Please design the piece that closes the lower end of a machine table's leg and takes its levelling foot. The leg is a steel tube, 110 mm square outside, with a 4 mm wall and 8 mm outer corner radius. The foot's M16 stem comes up on the leg's axis, and a lock nut tightens against the underside.

The table and what it carries weigh about 850 kg on six feet. On an uneven floor three feet may take it all, so allow 3 kN upward at the stem. The piece becomes a permanent part of the leg and is painted with it. Hands meet its edges when the feet are set. We need 36 a year.

The piece is a 110 mm square of S235, which welds to the leg's tube. Its corners have the tube's 8 mm radius, so the outlines match.

The thickness is 16 mm. That gives the M16 thread a full diameter of engagement without a welded nut. It is also stiff: taken as a strip across the tube's 102 mm opening, 3 kN at the middle gives 3,000 x 102 / 4 = 76,500 N mm. With the hole taken out, the section modulus is 86 x 16² / 6 = 3,670 mm³, so the stress is about 21 MPa.

Laser cutting needs no tooling for 36 a year. The central hole is drilled and tapped in a jig, and tumbling breaks the edges before welding.

The model, in build123d:

```python
"""Leg plate."""

from functools import cache
from build123d import *

def both(v):
    return -v, v


UP = (0, 0, 1)
LEG = 110
LEG_WALL = 4
FOOT_PLATE = 16


def facing(point, way):
    return Plane(origin=point, z_dir=way).location


def pegs(points, way, d, length, mode=Mode.ADD):
    with Locations(*[facing(p, way) for p in points]):
        Cylinder(d / 2, length, align=(Align.CENTER, Align.CENTER, Align.MIN), mode=mode)


def drill(points, way, d, depth):
    pegs(points, way, d, depth, Mode.SUBTRACT)


def polygon(outline, plane=Plane.XY, radius=0):
    with BuildSketch(plane) as sketch:
        with BuildLine():
            Polyline(*outline, close=True)
        make_face()
        if radius:
            fillet(sketch.vertices(), radius)
    return sketch.sketch


def prism(outline, low, high, plane=Plane.XY, radius=0, mode=Mode.ADD):
    extrude(polygon(outline, plane.offset(low), radius), high - low, dir=plane.z_dir, mode=mode)


def rectangle(xs, ys):
    return [(xs[0], ys[0]), (xs[1], ys[0]), (xs[1], ys[1]), (xs[0], ys[1])]


def leg_end(thread):
    with BuildPart() as p:
        prism(rectangle(both(LEG / 2), both(LEG / 2)), 0, FOOT_PLATE, radius=2 * LEG_WALL)
        drill([(0, 0, 0)], UP, thread, FOOT_PLATE)
    return p.part


@cache
def make_leg_plate():
    return leg_end(16)


result = make_leg_plate()
```
